A centrifuge rotor moulded in PA6-GF30 is hollow from below, and at 15,000 rpm its cups and ribs would pump air. This part closes it, tightly enough for washing. Heights are from the hub's foot, radii from the axis, in mm.
- Rotor's outer edge: radii 62.1 to 65.3, height -10.3.
- Rotor's inner collar: radii 10 to 14, height 1, round a 20 mm hub.
- Cups reach down to -10.8 near radius 56. Ribs lie at 2 out to radius 28, then sweep down through 0.5 at radius 37 to about -8 at radius 51.
- Below, the motor's top stands at -2 within radius 12.5 and at -4 within 28.5. A fixed collar reaches -11.5 between radii 34 and 36.3. Beyond radius 40, stay above -15.
- It must run true, as the rotor is balanced afterwards.

The closing piece has to pass over the motor yet under the cups, so it's a dished disc: high from the hub to radius 27, bending into a slope down to radius 52.5, then nearly flat to the edge. It clears the cups' undersides by 0.4 mm and the motor by 1.5 mm. The spigot's inner top corner passes the cups' rounded outer sides by only 0.15 mm. The bends are generously rounded, and both faces are smooth, so it stirs little air.

It's moulded in PA6-GF30, the rotor's own resin, so that the two weld by ultrasound. An even 1.5 mm wall keeps it light. A central disc gate fills it evenly all round, which helps it stay round and balanced. The gate is then milled out to a 20.5 mm bore.

A spigot 0.8 mm high enters the rotor's skirt, centres the disc and forms the outer weld. The inner weld lies flat against the collar. Together they keep wash water out of the hollow.

CAD program (OpenSCAD, mm):

```openscad
// Rotor bottom. The hub's foot is at z = 80. Drawn as welded: by ultrasound and tight, to the skirt (the spigot is the shear joint), then to the collar (on an energy director).

$fn = 180;

TUBE_TILT = 45;
MOUTH_R = 32.5;
MOUTH_Z = 101.5;
BORE_D = 11.1;
BORE_L = 34;
SLEEVE = 2.7;
HUB_D = 20;
RIB_Z = 82;
COLLAR_Z = RIB_Z - 1;
SKIRT_T = 3.2;

// the rotor's bottom: its gap under the sleeves, the radii between which it slopes
BOTTOM_T = 1.5;
BOTTOM_BORE = HUB_D + 0.5;
SPIGOT_H = 0.8;
BOTTOM_GAP = 0.5;
BOTTOM_SLOPE = [36.5, 52.5];

function unit(v) = v / norm(v);

// The arc of a radius that rounds corner p between its neighbours a and b.
function arc(a, p, b, radius) =
    let (
        u = unit(a - p),
        v = unit(b - p),
        w = unit(u + v),
        half = acos(u * v) / 2,
        centre = p + w * radius / sin(half),
        middle = atan2(-w.y, -w.x),
        swing = sign(cross(u, v)) * (90 - half),
        steps = ceil($fn * (180 - 2 * half) / 360)
    )
    [for (i = [0 : steps])
        let (t = middle + swing * (1 - 2 * i / steps))
        centre + radius * [cos(t), sin(t)]];

// A body of revolution about z from [r, z, radius of the corner's fillet] corners.
module turned(points) {
    n = len(points);
    corners = [for (p = points) [p[0], p[1]]];
    rotate_extrude()
        polygon([for (k = [0 : n - 1])
            each points[k][2] > 0
                ? arc(corners[(k + n - 1) % n], corners[k], corners[(k + 1) % n], points[k][2])
                : [corners[k]]]);
}

// The ball ends of the sleeves, and the skirt's edge
ball = [MOUTH_R + BORE_L * sin(TUBE_TILT), MOUTH_Z - BORE_L * cos(TUBE_TILT)];
r = BORE_D / 2 + SLEEVE;
edge = ball.x + r + 0.4;
rim = edge + 0.1;
seam = ball.y - r + 0.5;

knee = BOTTOM_SLOPE[0];
foot = BOTTOM_SLOPE[1];
bore = BOTTOM_BORE / 2;
floor_z = ball.y - r - BOTTOM_GAP;
spigot = rim - SKIRT_T;
shift = BOTTOM_T * tan(atan2(COLLAR_Z - floor_z, foot - knee) / 2);

top = [
    [bore, COLLAR_Z, 0],
    [knee, COLLAR_Z, 28],
    [foot, floor_z, 4],
    [spigot - 2.5, floor_z, 2],
    [spigot - 0.8, seam + SPIGOT_H, 0],
    [spigot, seam + SPIGOT_H, 0],
    [spigot, seam, 0],
    [rim, seam, 0]
];
under = [
    [rim, seam - BOTTOM_T, 1],
    [spigot - 2, floor_z - BOTTOM_T, 10],
    [foot - shift, floor_z - BOTTOM_T, 4 + BOTTOM_T],
    [knee - shift, COLLAR_Z - BOTTOM_T, 28 - BOTTOM_T],
    [bore, COLLAR_Z - BOTTOM_T, 0]
];

turned(concat(top, under));
```
